Design the lower support for the inner end of a drone's arm. The arm is an aluminium tube with a 1.5 mm wall, eight-sided: 29 mm across flats, corners cut by 5 mm and rounded to 5.5 mm, true to 0.25 mm. Take the arm's axis as zero height, and the middle of the support as zero along and across.

1. At full throttle the arm's end presses down with 1.6 kN.
2. The plate below has its top face at -22 mm, with 3.2 mm holes for M3 at 10 mm along and 19.5 mm across, either way, and one in the middle.
3. A cap closes over the arm from above, down to +0.5 mm. Its four M3 screws stand at the same four positions and reach down to -5.5 mm.
4. The arm has a 3.2 mm hole in its underside at the middle, by which it must be kept from sliding out.
5. The next part outward begins at 24 mm.

Yearly need: 1,800.

Every feature except the threads runs straight along the arm, so this is an extruded section, sawn to 28 mm and drilled. At 1,800 a year the die pays, and 6063 extrudes well.

The seat bears on the arm's lower flat and clears its sides by 0.15 mm, so a tube at the top of its tolerance still drops in. Over a flat about 14 mm wide, 1.6 kN gives 4 N/mm2. The web under the arm is 2.5 mm thick. Two posts, 6.4 mm wide, and a keel in the middle carry the load to the plate.

The posts are tapped M3 from both ends, 7 mm deep, for the plate's screws below and the cap's above. They stop at -0.5 mm, which leaves 1 mm under the cap, so the screws squeeze the arm before the halves can meet. The keel is tapped through, and a screw from below passes into the arm's hole and pegs it.

The part in CadQuery (millimetres):

```python
"""Root clamp. Tapped from below for the bottom plate, and from above for the screws that draw the cap on to the arm. A screw in the keel pegs the arm."""

from math import radians, tan
import cadquery as cq

SPAR_PLAY = 0.3
BAY = 44
ROOT_SCREWS, ROOT_SCREW_Y = (196, 176, 156), 19.5
SPAR_AF = 29
SPAR_CUT = 5
SPAR_ROUND = 5.5
CLAMP_L, CLAMP_R, CLAMP_POST, CLAMP_WEB = 28, 166, 6.4, 2.5
CLAMP_GAP, CLAMP_THREAD = 1, 7  # between the halves
SIDES = (1, -1)


def tap_blind(body, points, z, way, d, depth, pitch=0.5):
    """A blind thread, with its core hole five pitches deeper."""
    start = cq.Workplane("XY", origin=(0, 0, z)).pushPoints(points)
    thread = start.circle(d / 2).extrude(way * depth)
    core = (
        cq.Workplane("XY", origin=(0, 0, z))
        .pushPoints(points)
        .circle((d - pitch) / 2)
        .extrude(way * (depth + 5 * pitch))
    )
    return body.cut(thread).cut(core)


def spar_section(length, grow=0):
    across = SPAR_AF + 2 * grow
    cut = SPAR_CUT + 2 * grow * tan(radians(22.5)) / 2 ** 0.5
    return (
        cq.Workplane("XY")
        .box(length, across, across)
        .edges("|X").chamfer(cut)
        .edges("|X").fillet(SPAR_ROUND + grow)
    )


def clamp_section(side, length):
    """The upper or lower half of a split sleeve: two posts for the plates' screws, and a keel. It bears on the arm's flat, and clears its sides."""
    inner, outer, web = ROOT_SCREW_Y - CLAMP_POST / 2, ROOT_SCREW_Y + CLAMP_POST / 2, SPAR_AF / 2 + CLAMP_WEB
    half = [(outer, CLAMP_GAP / 2), (outer, BAY / 2), (inner, BAY / 2), (inner, web), (CLAMP_POST / 2, web), (CLAMP_POST / 2, BAY / 2)]
    return (
        cq.Workplane("YZ")
        .polyline([(y, side * z) for y, z in half] + [(-y, side * z) for y, z in half[::-1]])
        .close()
        .extrude(length / 2, both=True)
        .edges("|X").fillet(0.8)
        .cut(spar_section(length, SPAR_PLAY / 2).translate((0, 0, -side * SPAR_PLAY / 2)))
    )


CLAMP_SCREWS = [(r - CLAMP_R, s * ROOT_SCREW_Y) for r in ROOT_SCREWS[1:] for s in SIDES]

clamp = clamp_section(-1, CLAMP_L)
clamp = tap_blind(clamp, CLAMP_SCREWS, -BAY / 2, 1, 3, CLAMP_THREAD)
clamp = tap_blind(clamp, CLAMP_SCREWS, -CLAMP_GAP / 2, -1, 3, CLAMP_THREAD)
clamp = clamp.cut(cq.Workplane("XY").circle(3 / 2).extrude(-BAY))

result = clamp
```
